Each camera of a harvesting robot sits in a sheet-metal hood beside the top of a mast post. The hood needs a level seat there.

- Post: 20 mm square steel tube, leaning 8.5 degrees outward; the seat is welded to its outer face.
- Gusset: a separate 3 mm steel plate, reaching 38 mm outward and 38 mm down, welded into the corner under the seat, on the post's middle line.
- Hood floor: flat, with four M5 threads, 52 mm apart across and 26 mm apart outward, their middle 29.7 mm from the post's outer face at seat height.
- The hood is screwed on from below and must come off for camera service.
- Load: a hood of about 1.6 kg, and now and then someone holding on to its outer edge, 115 mm from the post, with 150 N.
- It stands at head height when the robot is low, so no sharp corners.
- 100 a year.

One bent strip gives both faces: a level shelf and a leg that lies flat on the leaning post. The bend is therefore 98.5 degrees between the two, not square.

The shelf is 68 mm long. The outer screws are 42.7 mm from the post, so 25 mm of sheet remains beyond their middles. The leg runs 95 mm down the post, for long welds on both sides of the tube. At 75 mm the strip takes the 52 mm screw spacing with 11.5 mm from each hole's middle to the edge. The holes are 5.5 mm.

Held with 150 N at 115 mm, the bend sees 17 N m. The post backs only 20 mm of the strip's width. If that much sheet took it all, 20 x 3² / 6 = 30 mm³ would see about 575 MPa, far over the steel's 235. So the gusset carries it: across the corner it is 24 mm deep, and 3 x 24² / 6 = 288 mm³ keeps that to about 60 MPa. The seat must not be used without its gusset.

The strip is S235, laser-cut and bent on a standard die. Its four corners are rounded by 10 mm, for heads and hands.

The part in build123d (millimetres):

```python
"""Hood tab. Welded on a post's outer face; the shelf's top is z = 0."""

import math
from build123d import *

def sin(degrees):
    return math.sin(math.radians(degrees))


def cos(degrees):
    return math.cos(math.radians(degrees))


def tan(degrees):
    return math.tan(math.radians(degrees))


CLEAR = {2.5: 2.9, 3: 3.4, 4: 4.5, 5: 5.5, 6: 6.6, 8: 9, 10: 11}
MAST_TUBE = 20
MAST_FOOT = 90
MAST_LEAN = 8.5
MAST_H = 590
TAB_W = 75
TAB_H = 95
TAB_T = 3
TAB_SHELF = 68
TAB_SCREWS = (52, 26)
HOOD_Y = 218
DOWN = (Align.CENTER, Align.CENTER, Align.MAX)


def grid_of(across, along, z=0):
    return [Pos(i * across / 2, j * along / 2, z) for i in (-1, 1) for j in (-1, 1)]


def outline(corners, plane=Plane.XY):
    """A flat face through corners (u, v), or (u, v, radius) where they are rounded."""
    if sum(a[0] * b[1] - a[1] * b[0] for a, b in zip(corners, corners[1:] + corners[:1])) < 0:
        corners = corners[::-1]
    face = Face(Wire.make_polygon([corner[:2] for corner in corners]))
    for u, v, radius in (corner for corner in corners if len(corner) == 3):
        face = face.fillet_2d(radius, [min(face.vertices(), key=lambda p: math.dist((p.X, p.Y), (u, v)))])
    return plane * face


def inset(points, by):
    """The line that runs beside points, on their left."""
    lefts = [Vector(a[1] - b[1], b[0] - a[0]).normalized() for a, b in zip(points, points[1:])]
    return [tuple(Vector(*p) + (a + b) * (by / (1 + a.dot(b))))[:2] for p, a, b in zip(points, lefts[:1] + lefts, lefts + lefts[-1:])]


def bent(points, t, plane=Plane.XY):
    """Section of bent sheet that lies to the left of points, with an inside radius of one thickness."""
    other = inset(points, t)
    left_turn = [(b[0] - a[0]) * (c[1] - b[1]) > (b[1] - a[1]) * (c[0] - b[0]) for a, b, c in zip(points, points[1:], points[2:])]
    one = [points[0], *((*p, 2 * t if turn else t) for p, turn in zip(points[1:], left_turn)), points[-1]]
    two = [other[0], *((*p, t if turn else 2 * t) for p, turn in zip(other[1:], left_turn)), other[-1]]
    return outline(one + two[::-1], plane)


def holes(places, d, depth):
    """Holes in the piece that is being built, from each place along its -z."""
    with Locations(*[place * Pos(0, 0, 0.5) for place in places]):
        Cylinder(d / 2, depth + 0.5, align=DOWN, mode=Mode.SUBTRACT)


MAST_HALF = MAST_TUBE / 2 / cos(MAST_LEAN)  # half a post, measured level
TAB_Y = MAST_FOOT + MAST_HALF + MAST_H * tan(MAST_LEAN)  # the post's outer face at the shelf
TAB_HOLES = [Pos(0, HOOD_Y - TAB_Y, 0) * hole for hole in grid_of(*TAB_SCREWS)]

down = Vector(0, -sin(MAST_LEAN), -cos(MAST_LEAN))
with BuildPart() as tab:
    extrude(bent([(TAB_SHELF, 0), (0, 0), (TAB_H * down.Y, TAB_H * down.Z)], TAB_T, Plane.YZ), TAB_W / 2, both=True)
    fillet(tab.edges().filter_by(lambda e: abs(e.length - TAB_T) < 0.01), 10)
    holes(TAB_HOLES, CLEAR[5], TAB_T + 1)

result = tab.part
```
